A radio module that gives off up to 8 W, and two metal plates warmed by motors, sit under the 2.5 mm plastic lid of a sealed robot. Carry their heat outside. The lid has an opening of 70.6 x 41.6 mm; from its centre, the radio's M3 threads lie on the middle line 38.5 mm ahead and 2 mm behind, the front one under a plain hole in the lid. The radio's face is 2.5 mm below the lid's top. The plates end 3.25 mm below it, 31.3 mm to each side and 8.65 mm behind. A screw head 39 mm to one side and 38.5 mm ahead stays free, and a socket with its gasket begins 81 mm ahead. The new part may rise at most 14 mm above the lid, or it hits the ground in a fall. IP67; 500 a year.

I mill it from 6061 plate. A block 70 x 41 mm on its underside reaches 1.75 mm into the opening. That leaves 0.75 mm over the radio for a 1 mm thermal pad and 1.5 mm over each plate for a 2 mm one, both squeezed by a quarter.

On top stand 28 fins, 1 mm thick at 3 mm pitch and 7.5 mm high, on a 2 mm base: 9.5 mm in all. The 22 middle fins are 106 mm long. Three at each side are only 53 mm, to stay clear of the screw head. Together they offer about 380 cm². Their ends are bevelled by 4.5 mm.

Two M3 screws go down into the radio and clamp everything. The three middle gaps stay solid for 8 mm around each, to seat the countersunk heads.

A groove 1.15 mm deep runs around the block for a 1.5 mm seal, and a small ring seals the lid around the front screw's hole. Neither stops water that runs down past the screws themselves, so both are bedded under their heads in a sealant that stays soft. Black anodising helps it radiate.

The part in build123d (millimetres):

```python
"""Heat sink. z = 0 is the lid's top, -y points ahead, and the centre of the lid's opening lies at y = 50.5."""

from build123d import *

M3_HOLE = 3.4
M3_SINK = 6.72
CORD = 1.5
GROOVE_W = 2
GROOVE_H = 1.15
FIN_T, FIN_PITCH, FIN_H, FIN_BEVEL, SINK_T = 1, 3, 7.5, 4.5, 2
LONG_FINS, ALL_FINS, LONG_Y, SHORT_Y = 22, 28, (-23, 83), (24, 77)
SINK_SCREW_Y, SINK_BOSS, SINK_FILLET = (12, 52.5), 8, 1.5
PLUG_W, PLUG_L, PLUG_Y, PLUG_R, PLUG_H = 70, 41, 50.5, 4, 1.75  # reaches through the lid to the radio and both motor plates
SCREW_RING_D = 6
SINK_SEAL = (PLUG_W + 6, PLUG_L + 6, PLUG_R + 3)


def seal_groove(w, l, r):
    with BuildSketch(mode=Mode.PRIVATE) as groove:
        RectangleRounded(w + GROOVE_W, l + GROOVE_W, r + GROOVE_W / 2)
        RectangleRounded(w - GROOVE_W, l - GROOVE_W, r - GROOVE_W / 2, mode=Mode.SUBTRACT)
    return groove.sketch


def fin_span(count):
    return (count - 1) * FIN_PITCH + FIN_T


def sink_slots():
    """Each gap between two fins as x, first y, last y; the three in the middle stop at the screw bosses."""
    slots = []
    for k in range(1 - ALL_FINS // 2, ALL_FINS // 2):
        y0, y1 = LONG_Y if abs(k) < LONG_FINS / 2 else SHORT_Y
        stops = [y + t * (SINK_BOSS + FIN_PITCH - FIN_T) / 2 for y in SINK_SCREW_Y for t in (-1, 1)] if abs(k) < 2 else []
        ends = [y0 - 2, *stops, y1 + 2]
        slots += [(k * FIN_PITCH, a, b) for a, b in zip(ends[::2], ends[1::2])]
    return slots


top, groove = SINK_T + FIN_H, seal_groove(*SINK_SEAL)
with BuildPart() as sink:
    for count, (y0, y1) in ((LONG_FINS, LONG_Y), (ALL_FINS, SHORT_Y)):
        with BuildSketch(Plane.YZ):
            Polygon((y0, 0), (y1, 0), (y1, top - FIN_BEVEL), (y1 - FIN_BEVEL, top), (y0 + FIN_BEVEL, top), (y0, top - FIN_BEVEL), align=None)
        extrude(amount=fin_span(count) / 2, both=True)
    with BuildSketch(Plane.XY.offset(top)):
        for x, a, b in sink_slots():
            with Locations((x, (a + b) / 2)):
                SlotCenterToCenter(b - a, FIN_PITCH - FIN_T, rotation=90)
    extrude(amount=-FIN_H, mode=Mode.SUBTRACT)
    fillet([e for e in sink.edges().filter_by(Axis.Z) if abs(abs(e.center().X) - fin_span(LONG_FINS) / 2) < 0.01 and e.center().Y in SHORT_Y], SINK_FILLET)
    with BuildSketch():
        with Locations((0, PLUG_Y)):
            RectangleRounded(PLUG_W, PLUG_L, PLUG_R)
    extrude(amount=-PLUG_H)
    with BuildSketch():
        with Locations((0, PLUG_Y)):
            add(groove)
        with Locations((0, SINK_SCREW_Y[0])):
            Circle((SCREW_RING_D + CORD + GROOVE_W) / 2)
            Circle((SCREW_RING_D + CORD - GROOVE_W) / 2, mode=Mode.SUBTRACT)
    extrude(amount=GROOVE_H, mode=Mode.SUBTRACT)
    with Locations(*[(0, y, top) for y in SINK_SCREW_Y]):
        CounterSinkHole(M3_HOLE / 2, M3_SINK / 2, counter_sink_angle=90)

result = sink.part
```
